Guide for a push button on a toy's control panel. All sizes in mm, along the button's axis from the panel's rear face, forwards positive.
- The panel is 9 thick with a 21 hole. The guide is fitted from behind.
- The button has a 20 mm cap and an 11.7 stem, 28 long. A 20 mm washer is screwed to the stem's end. At rest the back of the cap is at +7; pressed, it stops at +4.
- A coil spring, 14.5 outside and 15 long when free, 1.2 N/mm, returns the button. It should be 13 long at rest and never shorter than 10.
- The guide is the stop both ways, and children push hard.
- Behind the panel, 18 is free around the axis.
- The button must not jam when pushed off centre.
- 10,000 a year, used dry.

A turned beech bush does the guiding and both stops in one piece. 

Its front face lies at +4, where the cap lands, and its rear face at -21, where the washer comes to rest. That makes it 25 long for a 3 mm stroke.

The spring sits in a 15 mm bore, 10 deep from the front. With the button pressed the spring is just 10 long and lies wholly inside. The remaining 15 mm is a 12 mm guide bore. With 0.3 mm of play the stem can tilt about 1.1 degrees. A push at the cap's rim loses 2 × 0.35 × 10 / 15 = 0.47 of itself to friction, so it doesn't wedge.

A 20.9 spigot, 4 long, centres the bush in the panel. The 26 mm body behind it forms a shoulder. A pull on the button presses that shoulder against the panel. A push loads the glue on both shoulder and spigot, about 450 mm² together.

The part in CadQuery (millimetres):

```python
"""Button bush."""

import cadquery as cq

STEM_HOLE = 12
BUTTON_SPRING_L = 13
BUTTON_HOLE, STROKE, BUSH_D, BUSH_L, BUSH_IN, SPRING_BORE = 21, 3, 26, 25, 4, 15  # a bush, glued in from behind, guides each button
SPRING_SEAT = BUTTON_SPRING_L - STROKE
GLUE = 0.1
SMALL_R = 1


def bush_blank():
    spigot, end = (BUTTON_HOLE - GLUE) / 2, BUSH_IN - BUSH_L
    return (
        cq.Workplane("XY", origin=(0, 0, end))
        .circle(BUSH_D / 2)
        .extrude(-end)
        .edges("<Z")
        .fillet(SMALL_R)
        .faces(">Z")
        .workplane()
        .circle(spigot)
        .extrude(BUSH_IN)
    )


bush = (
    bush_blank()
    .faces(">Z")
    .workplane()
    .cboreHole(STEM_HOLE, SPRING_BORE, SPRING_SEAT)
)

result = bush
```
